- Stiffens the thin skin of a drone's outer wing between ribs, so that it keeps its section under air load.
- Datum: y outboard from the aircraft's centre.
- It runs from the root rib's outer face at y 684 to the tip rib's inner face at y 1,634, along a straight line of the skin.
- The ribs between have notches 5.2 wide that reach 4.4 mm in from the skin. The longest free bay is 267 mm.
- Skin: 0.75 mm ASA, bonded to it along its whole length.
- Load: about 550 Pa in a 3 g pull-up, from a strip of skin 70 mm wide.
- Six in each wing, 480 a year. Mass counts.

Long, straight and light: that is spruce with its grain along the length, sawn to a square of 4 x 4 mm. The square fits the notches with 0.6 mm on each side and gives the skin a flat strip to bond to.

In the longest bay the skin passes on 0.00055 x 70 = 0.0385 N/mm. Taken as simply supported, the strip sees 0.0385 x 267²/8 = 343 N mm, or 32 MPa on a section modulus of 10.7 mm³. Clear spruce stands about twice that, and the bonded skin helps.

Stiffness depends on that bond. Alone and simply supported, the strip would sag 5 x 0.0385 x 267⁴/(384 x 10,000 x 21.3) = 12 mm. With 70 mm of skin bonded on (ASA, 2,000 MPa) it is nearly three times as stiff and sags 4.2 mm. Running on over the ribs leaves about a quarter of that, 1 mm at 3 g. So the glue must run unbroken from end to end.

The length is 949 mm, at least half a millimetre short at each end, so it drops in between root and tip rib without trimming. One plain section, with no taper or drilling, suits 480 a year: it needs only a saw and a stop.

The model, in build123d:

```python
"""Wing stringer. Its length runs along z, and the origin is at its middle."""

from build123d import *

HUB_Y = 415
SECTION_HALF, SECTION_GAP = 260, 3
SECTION_OUT = HUB_Y + SECTION_HALF
ROOT_Y = SECTION_OUT + SECTION_GAP
TIP_Y = 1640
STRINGER = 4
RIB_T = 6
WING_STRIP_Y = (ROOT_Y + RIB_T, TIP_Y - RIB_T)


def strip_length(ends):
    return ends[1] - ends[0] - 1


with BuildPart() as stringer:
    Box(STRINGER, STRINGER, strip_length(WING_STRIP_Y))

result = stringer.part
```
